Between the copper coils and the iron of a motor's stator slot goes this insulating part, 18 to a motor and 540,000 a year. The slot is 60 mm long; measured from the motor's axis, it is 4.3 mm wide at radius 24.3, its sides lean out 10° each, and it ends in a round bottom of 3.17 mm radius at radius 33.5, while a separate closing strip will cover the coils on the bore side and must lap this part. The motor runs from a 220 V drive, the winding reaches about 115 °C and is class F, wire is drawn in over the part's ends, and every tenth of a millimetre of thickness costs copper.

Film wins over a moulded trough because slot room is copper: polyester laminate of class F insulates at 0.2 mm. A plain rectangle, about 22 x 65 mm, is die-cut and folded hot over a form of the slot's shape, so there is hardly any waste.

The folded liner follows the slot's sides and round bottom with 0.03 mm of play, enough to slide in from the end. It stays open toward the bore, and its edges stop at radius 24.32, where the closing strip can lap them.

At 65 mm it stands out 2.5 mm at both ends of the iron. This keeps the copper away from the stack's sharp edge where the coils turn, and lengthens the surface path there.

CAD program (build123d, mm):

```python
"""Slot liner. Polyester film, folded to the slot, standing out at both ends."""

from math import cos, radians, sin
from build123d import *

STACK_L = 60
SLOTS, TOOTH_W, SLOT_BOTTOM = 18, 4.2, 33.5
WEDGE_AT = 24.3
FILM_T, LINER_PLAY, CUFF, VARNISH = 0.2, 0.03, 2.5, 0.02  # thickness, play to the iron, stand-out at each end, set-back of the edges
SLOT_ANGLE = 360 / SLOTS
SLOT_LEAN = radians(SLOT_ANGLE / 2)
SLOT_CENTRE = (SLOT_BOTTOM + TOOTH_W / 2) / (1 + sin(SLOT_LEAN))
SLOT_R = SLOT_BOTTOM - SLOT_CENTRE
LINER_AT, INSULATION_L = WEDGE_AT + VARNISH, STACK_L + 2 * CUFF


def slot_half_width(x, inset=0):
    return (x * sin(SLOT_LEAN) - TOOTH_W / 2 - inset) / cos(SLOT_LEAN)


def pear(start, inset=0):
    """A slot along +x from x = start to its round bottom, set in from the iron."""
    r = SLOT_R - inset
    x, y = SLOT_CENTRE - r * sin(SLOT_LEAN), r * cos(SLOT_LEAN)
    half = slot_half_width(start, inset)
    with BuildSketch() as shape:
        with BuildLine():
            Polyline((x, y), (start, half), (start, -half), (x, -y))
            ThreePointArc((x, -y), (SLOT_CENTRE + r, 0), (x, y))
        make_face()
    return shape.sketch


with BuildPart() as liner:
    with BuildSketch():
        add(pear(LINER_AT, LINER_PLAY))
        add(pear(LINER_AT - 1, LINER_PLAY + FILM_T), mode=Mode.SUBTRACT)
    extrude(amount=INSULATION_L)

result = liner.part
```
